The opening under a robot's base is closed by a flat cover that seats metal to metal, and this seal must keep coolant out of the joint. Seen from below, the opening is an arc of 112 mm radius about the base axis, with tangents running back to a straight edge 126 mm behind the axis and 96 mm long, its corners rounded to 8 mm; around it runs a step 5 mm wide and 1 mm deep, which the cover closes. One is needed for each of 300 bases a year, and it must survive the cover being taken off for service.

The closed step is 1 mm high whatever the screws' torque, so thickness alone sets the squeeze. Foam of 1.5 mm is pressed by a third. Closed cells keep coolant from soaking through.

The ring follows the opening's edge and is 4.8 mm wide. That leaves 0.2 mm to the step's outer wall, so it drops in without buckling and the wall still locates it. It has no screw holes, because the screws stand outside the step.

At 300 a year a laser cuts it from sheet straight from the drawing, with no die to make or store. It is one closed piece, with no butt joint that could leak.

The part in FreeCAD (millimetres):

```python
"""Bottom gasket."""

import math
import FreeCAD as App
import Part
from FreeCAD import Vector

GASKET = 1.5
REBATE = 5
GASKET_PLAY = 0.2


def pear(r, reach, half, corner, inset=0):
    """A round end, and from its tangents a polygon through the corners, counter-clockwise."""
    # direction from the centre to the upper tangent point
    t = math.atan2(half, reach) + math.acos(r / math.hypot(reach, half))
    # centre of the upper corner's rounding
    u = reach - corner
    v = (r - corner - u * math.cos(t)) / math.sin(t)

    def on_arc(x, y, radius, angle):
        return Vector(x + radius * math.cos(angle), y + radius * math.sin(angle), 0)

    r -= inset
    corner -= inset
    crown = [on_arc(0, 0, r, a) for a in (t, math.pi, -t)]
    lower = [on_arc(u, -v, corner, a) for a in (-t, -t / 2, 0)]
    upper = [on_arc(u, v, corner, a) for a in (0, t / 2, t)]
    return Part.Face(Part.Wire([
        Part.Arc(*crown).toShape(),
        Part.LineSegment(crown[-1], lower[0]).toShape(),
        Part.Arc(*lower).toShape(),
        Part.LineSegment(lower[-1], upper[0]).toShape(),
        Part.Arc(*upper).toShape(),
        Part.LineSegment(upper[-1], crown[0]).toShape(),
    ]))


BOTTOM_OPENING = 112
MOTOR_BAY = (126, 48)


def bottom_opening(inset=0):
    reach, half = MOTOR_BAY
    return pear(BOTTOM_OPENING, reach, half, 8, inset)


thick = Vector(0, 0, GASKET)
opening = bottom_opening().extrude(thick)

result = bottom_opening(GASKET_PLAY - REBATE).extrude(thick).cut(opening)
Part.show(result)
```
